A robot stands on a hollow welded pedestal. This part closes each of its two ends and carries load from the top plate to the floor plate.

- Heights from the floor: floor plate's upper face 30 mm, top plate's underside 313 mm.
- The top plate is 710 × 636 mm. The end walls stand under its 636 mm edges and lean outward 6° toward the floor. Their inner faces are 331 mm from the centre at the top.
- The side walls lean 6° too. Their inner faces are 294 mm from the centre line at the top and 323.6 mm at the floor. This part fits between them.
- Load: a robot of about 1.1 t. In a crash, 35 kN m of tilt and 21 kN m of twist.
- All joints are welded by hand; the pedestal is painted afterwards.
- 600 a year.

Both neighbouring walls spread toward the floor, so the part is a trapezium: 587.6 mm wide at the top, 646.8 at the bottom and 283.3 high along its slope. That leaves 0.2 mm a side at the inner face, enough for the side walls to close round it without a gap the weld can't bridge.

It is laser-cut from 12 mm S235, which welds without preheating. The edges stay square. With 6° of lean, one edge touches each plate and the other stands 1.25 mm off, which the fillet fills, so no bevelling is needed.

Stress doesn't set the thickness. If the two end walls take all the tilt, each carries 35 kN m / 0.67 m = 52 kN. On the top section of 588 × 12 mm that is 7 MPa. The 12 mm serve stiffness and give the fillets an edge to sit on.

CAD program (OpenSCAD, mm):

```openscad
// Short wall, drawn lying flat: the origin is the middle of the inner face's top edge, y points up the slope and z outward.

$fn = 96;

floor_plate_thickness = 30;
foot_y = 318;
pedestal_top = 340;
pedestal_plate_y = 2 * foot_y;
pedestal_plate_thickness = 27;
pedestal_wall = 12;
pedestal_lean = 6;

wall_top = pedestal_top - pedestal_plate_thickness;
wall_h = (wall_top - floor_plate_thickness - pedestal_wall * sin(pedestal_lean)) / cos(pedestal_lean);
wall_y = pedestal_plate_y / 2 - 2 * pedestal_wall;  // inner face, at its top
wall_spread = wall_h * sin(pedestal_lean);

module wall_blank(half) {
    linear_extrude(height = pedestal_wall)
        polygon([
            [-half - wall_spread, -wall_h],
            [half + wall_spread, -wall_h],
            [half, 0],
            [-half, 0]
        ]);
}

wall_blank(wall_y - 0.2);
```
